A servo motor stands upright on the end of a robot carriage and needs a hood. You have the roof and the end wall, in one piece. Two flat, vented side plates will be fitted to its front and rear edges and follow its outline.

Heights count from the base plate's top, lengths from its end face, and depths from the motor's axis.
- Motor with reducer: 60 mm square, 152 mm high, axis 82 mm in from the end face. Plugs reach 44 mm behind the axis.
- Base plate: 12 mm thick, with three M4 threads in its end face, 6 mm below the top, 29 mm ahead of the axis and 4 and 37 mm behind it.
- The carriage's cover stands 122.8 mm in from the end face; come up to it.
- A switch flag hangs on the end wall by two M3 screws, 7 mm apart, 73 mm up, centred 41 mm behind the axis.

The motor gets warm. 150 a year.

Roof and end wall are one strip of 1.2 mm DC01, 90 mm wide, laser-cut and rolled round a 25 mm inside radius, so there is no sharp corner at hand height. That width starts 41 mm ahead of the axis and ends 49 mm behind it, 5 mm past the plugs.

The roof's underside is 158 mm up, 6 mm over the motor. It runs 122 mm inward and stops just short of the cover. The end wall drops 12 mm over the base plate's edge, where three 4.5 mm holes take the M4 screws from outside, so the hood lifts straight off once they are out.

Two 3.4 mm holes carry the flag. The side plates are TIG-welded on and ground flush, which makes the thin wall stiff; then it is all powder-coated.

The model, in FreeCAD:

```python
"""Motor hood. x = 0 is the base plate's end face and z = 0 its top; y runs back from the strip's front edge, 41 ahead of the motor's axis."""

import math

import FreeCAD as App
import Part
from FreeCAD import Vector

RIGHT = Vector(1, 0, 0)
CLEARANCE = {2.5: 2.9, 3: 3.4, 4: 4.5, 5: 5.5, 6: 6.6}
COVER_T = 1.2
SWITCH_W = 18
HOME_SWITCH, SENSING_GAP = (52, 9), 2  # the switches sense steel up to 4
FLAG_SCREWS = (-3.5, 3.5)
GUIDE_H = 28
PLATE_T = 12
BASE_MID = GUIDE_H + PLATE_T / 2
HOOD_L, HOOD_H, HOOD_R, HOOD_FRONT, HOOD_W, HOOD_SCREWS = 122, 158, 25, 24, 90, (12, 45, 78)
NEAR_SWITCH_AT = (-104, 115)
NEAR_SWITCH_Z = 48
FLAG_DROP = BASE_MID - HOME_SWITCH[1] - SENSING_GAP
NEAR_FLAG_AT = (NEAR_SWITCH_AT[1] - SWITCH_W / 2 - HOOD_FRONT, NEAR_SWITCH_Z + SENSING_GAP + FLAG_DROP)  # on the hood


def rod(d, start, way, length):
    return Part.makeCylinder(d / 2, length, Vector(*start), way)


def bend(radius):
    """The hood's quarter bend in x and z, from the top down to the upright side."""
    x, z = -HOOD_R, HOOD_H - HOOD_R
    mid = radius * math.sqrt(0.5)
    return Part.Arc(Vector(x, 0, z + radius), Vector(x + mid, 0, z + mid), Vector(x + radius, 0, z)).toShape()


inner = bend(HOOD_R)
outer = bend(HOOD_R + COVER_T)
top = Part.makePolygon([
    Vector(-HOOD_R, 0, HOOD_H),
    Vector(-HOOD_L, 0, HOOD_H),
    Vector(-HOOD_L, 0, HOOD_H + COVER_T),
    Vector(-HOOD_R, 0, HOOD_H + COVER_T),
])
side = Part.makePolygon([
    Vector(COVER_T, 0, HOOD_H - HOOD_R),
    Vector(COVER_T, 0, -PLATE_T),
    Vector(0, 0, -PLATE_T),
    Vector(0, 0, HOOD_H - HOOD_R),
])
section = Part.Wire(top.Edges + [outer] + side.Edges + [inner])
hood = Part.Face(section).extrude(Vector(0, HOOD_W, 0))

for y in HOOD_SCREWS:
    hood = hood.cut(rod(CLEARANCE[4], (0, y, -PLATE_T / 2), RIGHT, COVER_T))
for y in FLAG_SCREWS:
    hood = hood.cut(rod(CLEARANCE[3], (0, NEAR_FLAG_AT[0] + y, NEAR_FLAG_AT[1]), RIGHT, COVER_T))

result = hood
Part.show(result)
```
